A pulsation damper for acid lines needs a foot that sits flat on the bench floor, where four M6 screws come up on a 100 mm square and reach 8 mm in. Four M10 tie rods on a 136 mm square, with threads 16.5 mm long, are anchored in it and pull up with as much as 4.5 kN each, while a plastic base 168 mm across stands on its top, centred by a spigot 79.7 mm across and 4 mm long, and presses down mainly in a ring from 117 to 163 mm. It has 200 mm square to stand in, acid fumes around it and up to 100 °C; 400 are needed a year.

The plate anchors the rods and gives the base a flat, centred seat. It is milled from 6061-T6 plate, 170 mm square, and coated with PTFE against the fumes; its edges are broken because a coat thins on sharp ones.

The thickness is 17 mm. The M10 holes are tapped right through, and a thread 16.5 mm long runs out before the rod's tip can stand proud and rock the plate. The rods pull about 26 mm outside the middle of the pressed ring: 4.5 kN x 26 mm on the section across a corner gives about 26 MPa, which is little for this alloy.

The M6 holes are blind, threaded for 10 mm and drilled 13 mm, so 4 mm of metal keeps spills off the screws. The recess for the spigot is 80 mm across and 4.5 mm deep. That leaves 0.3 mm of play, and the base rests on its broad shoulder, not on the spigot.

The part in FreeCAD (millimetres):

```python
"""Bottom plate."""

import FreeCAD as App
import Part
from FreeCAD import Vector

PLATE = 170
BOTTOM_T = 17
CORNER = 1
EDGE = 0.5
ROD_PITCH = 136
ROD_D = 10
MOUNT_PITCH, MOUNT_D, MOUNT_THREAD, MOUNT_CORE, MOUNT_DEPTH = 100, 6, 10, 5, 13  # bolted down from below
FOOT_D = 80
FOOT_SEAT = 4.5
RODS, MOUNTS = ([(i * side / 2, j * side / 2) for i, j in ((-1, -1), (1, -1), (1, 1), (-1, 1))] for side in (ROD_PITCH, MOUNT_PITCH))


def square_plate(thickness):
    plate = Part.makeBox(PLATE, PLATE, thickness, Vector(-PLATE / 2, -PLATE / 2, 0))
    plate = plate.makeChamfer(CORNER, [e for e in plate.Edges if e.BoundBox.ZLength > thickness / 2])
    return plate.makeChamfer(EDGE, [e for e in plate.Edges if e.BoundBox.ZLength < thickness / 2])


plate = square_plate(BOTTOM_T)
bores = [Part.makeCylinder(FOOT_D / 2, FOOT_SEAT, Vector(0, 0, BOTTOM_T - FOOT_SEAT))]
for x, y in RODS:
    bores.append(Part.makeCylinder(ROD_D / 2, BOTTOM_T, Vector(x, y, 0)))  # M10
for x, y in MOUNTS:  # M6
    bores.append(Part.makeCylinder(MOUNT_D / 2, MOUNT_THREAD, Vector(x, y, 0)))
    bores.append(Part.makeCylinder(MOUNT_CORE / 2, MOUNT_DEPTH, Vector(x, y, 0)))

result = plate.cut(bores)
Part.show(result)
```
